A cutting torch with a 22 mm barrel is held on a robot by two clamp halves, and this half also joins them to the robot's bracket. The bracket's flat face lies 9 mm to one side of the torch axis and parallel to it. Measured from the torch axis and the clamp's mid-height, it has clearance holes for an M8 screw at 46 mm and an M5 screw at 59 mm, a 4 mm dowel hole at 33 mm out and 9 mm down, and a dowel slot at 60 mm out and 10 mm down. The bracket's near edge is 26.5 mm from the torch axis. From 63 mm out, a block of the bracket overhangs the clamp's side of the face; its sloping underside is 12 mm above mid-height there and 10 mm at 66 mm out. The other half brings two M5 screws, 31 mm apart across the barrel. The barrel's 24 mm hexagon must rest on top, so that a new torch sits at the same height. The hoses pull with up to 60 N, 200 mm above the clamp. The yearly number is 300.

Torch position decides the cut, so barrel seat, joint face and dowel holes are all milled from one block of 6061-T6.

The half block is 42 mm wide and 32 mm long along the torch. Each half stops 0.5 mm short of the torch axis. The 1 mm gap lets the M5 screws grip the barrel before the halves touch. Their threads are 12 mm deep and leave 2 mm of metal beside the bore. The flat top is the hexagon's seat.

A tongue, 12 mm thick and 24 mm high, reaches 66 mm out along the bracket's face. Its top is only 8 mm above mid-height, which clears the bracket's overhanging block by 2 mm. A 60 N side pull at the hoses twists it by 60 × 0.2 = 12 N m, or about 14 MPa in its full section.

The M8 and M5 holes are tapped, so no nuts are needed near the flame. The dowel holes are 3.98 mm, which holds the dowels here and leaves them free in the bracket.

CAD program (CadQuery, mm):

```python
"""Torch clamp."""

import cadquery as cq

SMALL_DOWEL = 4
DOWEL_FIT = 0.02
PITCH = {3: 0.5, 4: 0.7, 5: 0.8, 6: 1, 8: 1.25, 10: 1.5, 12: 1.5, 16: 2, 20: 1.5, 32: 1.5}  # M12, M20 and M32 are those of cable glands
TAP_DRILL = {3: 2.5, 4: 3.3, 5: 4.2, 6: 5, 8: 6.8, 10: 8.5, 12: 10.5, 16: 14, 20: 18.5, 32: 30.5}
BRACKET_BLOCK = (60, 42, 21)
TONGUE = 12
PIVOT_TO_TORCH = 46
LOCK_FROM_PIVOT = 13
CLAMP_DOWELS = [(33, -9), (60, -10)]
TORCH_D = 22
CLAMP_LENGTH = 32
CLAMP_WIDTH = 42
CLAMP_DEPTH = 21
CLAMP_GAP = 1
CLAMP_SCREWS = [(-15.5, 0), (15.5, 0)]

FACE_Y = TONGUE - BRACKET_BLOCK[1] / 2
CLAMP_FACE = cq.Workplane("XZ", origin=(0, FACE_Y, 0))
CLAMP_SPLIT = cq.Workplane(cq.Plane(origin=(CLAMP_GAP / 2, 0, 0), xDir=(0, 1, 0), normal=(-1, 0, 0)))
TONGUE_END = PIVOT_TO_TORCH + LOCK_FROM_PIVOT + 7
TONGUE_TOP = 8

# Half block and tongue, seen along the torch
tongue = cq.Workplane("XY", origin=(CLAMP_GAP / 2, FACE_Y, -CLAMP_LENGTH / 2)).box(
    TONGUE_END - CLAMP_GAP / 2, TONGUE, CLAMP_LENGTH, centered=False
)
clamp = (
    cq.Workplane("XY", origin=(CLAMP_GAP / 2, 0, 0))
    .box(CLAMP_DEPTH - CLAMP_GAP / 2, CLAMP_WIDTH, CLAMP_LENGTH, centered=(False, True, True))
    .edges("|Z and >X")
    .fillet(3)
    .union(tongue)
)
clamp = (
    clamp.edges("|Z")
    .edges(cq.selectors.BoxSelector(
        (CLAMP_DEPTH - 1, FACE_Y - 1, -1),
        (CLAMP_DEPTH + 1, FACE_Y + TONGUE + 1, 1),
    ))
    .fillet(5)
)

# Torch bore, and the space above the tongue
clamp = clamp.cut(cq.Workplane("XY").circle(TORCH_D / 2).extrude(CLAMP_LENGTH, both=True))
clamp = clamp.cut(
    cq.Workplane("XY", origin=(CLAMP_DEPTH, 0, TONGUE_TOP))
    .box(80 - CLAMP_DEPTH, 60, CLAMP_LENGTH - TONGUE_TOP, centered=(False, True, False))
)

# Blind threads, drilled three pitches deeper
clamp = (
    clamp.copyWorkplane(CLAMP_SPLIT)
    .pushPoints(CLAMP_SCREWS)
    .hole(5, 12)
    .copyWorkplane(CLAMP_SPLIT)
    .pushPoints(CLAMP_SCREWS)
    .hole(TAP_DRILL[5], 12 + 3 * PITCH[5])
)

# Pivot, lock and dowel holes through the tongue
clamp = (
    clamp.copyWorkplane(CLAMP_FACE)
    .pushPoints([(PIVOT_TO_TORCH, 0)])
    .hole(8, TONGUE)
    .copyWorkplane(CLAMP_FACE)
    .pushPoints([(PIVOT_TO_TORCH + LOCK_FROM_PIVOT, 0)])
    .hole(5, TONGUE)
    .copyWorkplane(CLAMP_FACE)
    .pushPoints(CLAMP_DOWELS)
    .hole(SMALL_DOWEL - DOWEL_FIT, TONGUE)
)

result = clamp
```
